When this pet robot turns its head far to either side, its eyelids shut. The part wanted is the fixed track on the neck that makes this happen. A lever in the head follows it.

Datum: the head's turn axis; angles from straight ahead; mm.
- Follower: greased nylon tip of 1.2 radius, pressed inward with about 1.4 N. It sinks by 0.5 and rises again as it swings.
- Tip centre at radius 25.4 up to 12° each side (lids open), and at 27.6 from 24° on (lids shut), with no jerk between.
- The head reaches 28° at its stops, at up to 150°/s.
- Mounting from below onto two posts, 12 ahead of the axis and 8 each side, with spigots 4 across and 1.2 high. A 2 mm screw passes up through each.
- Behind the posts, at the plate's height, the neck's servo tub reaches 7.6 ahead of the axis.
- Small torque on the turn servo: under 0.03 N m.
- Quiet, indoor, 20,000 a year.

The job is a smooth edge that nylon can slide on quietly, so I choose acetal, moulded as a flat plate. A cam groove would guide the tip both ways, but the lever is already pressed inward, so one outer edge is enough and the tool stays simple.

The edge lies at 24.2 mm in the middle and 26.4 mm at the ends, the tip's centre path less its radius. Between 12° and 24° the rise follows a curve that starts and ends level. At its steepest it climbs 15.8 mm per radian, a pressure angle of about 31°, and turns 1.4 N into 1.4 × 15.8 = 22 N mm before friction. A friction of about 0.1 at the greased tip adds 5.7° to that angle: 1.4 × 26.5 × tan 36.4° = 27 N mm, still within the 0.03 N m.

The track runs to 33°, 5° past the stops, so the tip never meets a corner. A thickness of 3 mm keeps the contact well inside the edge while the tip moves up and down by 0.5 mm.

Two recesses of 4.1 mm fit over the spigots and fix the track's position; 1.6 mm of plate remains under each screw head. The rear edge lies 8.6 mm ahead of the axis, 1.0 mm clear of the servo tub.

CAD program (CadQuery, mm):

```python
"""Blink cam, drawn about the turn axis: ahead is -y, up is +z, and z = 0 is the middle of the plate.
TURN_Y, CAM_REAR_Y and the y values of CAM_SCREWS count from a point 20 behind that axis."""

import math
import cadquery as cq

TURN_Y = -20
CLEAR_D = 2.3
SPIGOT_D = 4
CAM_SCREWS = [(-8, -32), (8, -32)]
CAM_T = 3
CAM_R = 24.2
CAM_LIFT = 2.2
CAM_SPAN = 33
CAM_REAR_Y = -28.6
EYES_OPEN, EYES_SHUT = 12, 24  # degrees of turn up to which the lids stay wide open, and from which they are shut
TIP_R = 1.2


def ease(t):
    t = min(max(t, 0), 1)
    return t * t * (3 - 2 * t)


def steps(a, b, count):
    return [a + (b - a) * k / count for k in range(count + 1)]


def cam_point(degrees):
    """The cam's edge, about the turn axis. The pet looks about with open eyes on its middle; it blinks by a flick to either end, and sleeps with its head turned there."""
    def track(a):
        r = CAM_R + TIP_R + CAM_LIFT * ease((abs(a) - EYES_OPEN) / (EYES_SHUT - EYES_OPEN))
        return cq.Vector(r * math.sin(math.radians(a)), -r * math.cos(math.radians(a)))
    way = (track(degrees + 0.01) - track(degrees - 0.01)).normalized()
    return track(degrees) + cq.Vector(-way.y, way.x) * TIP_R


edge, rear = [cam_point(a) for a in steps(-CAM_SPAN, CAM_SPAN, 44)], CAM_REAR_Y - TURN_Y
cam = (
    cq.Workplane("XY")
    .spline(edge)
    .lineTo(12, rear)
    .lineTo(-12, rear)
    .close()
    .extrude(CAM_T / 2, both=True)
    .faces(">Z")
    .workplane(origin=(0, 0, 0))
    .pushPoints([(x, y - TURN_Y) for x, y in CAM_SCREWS])
    .cboreHole(CLEAR_D, SPIGOT_D + 0.1, 1.4)
)

result = cam
```
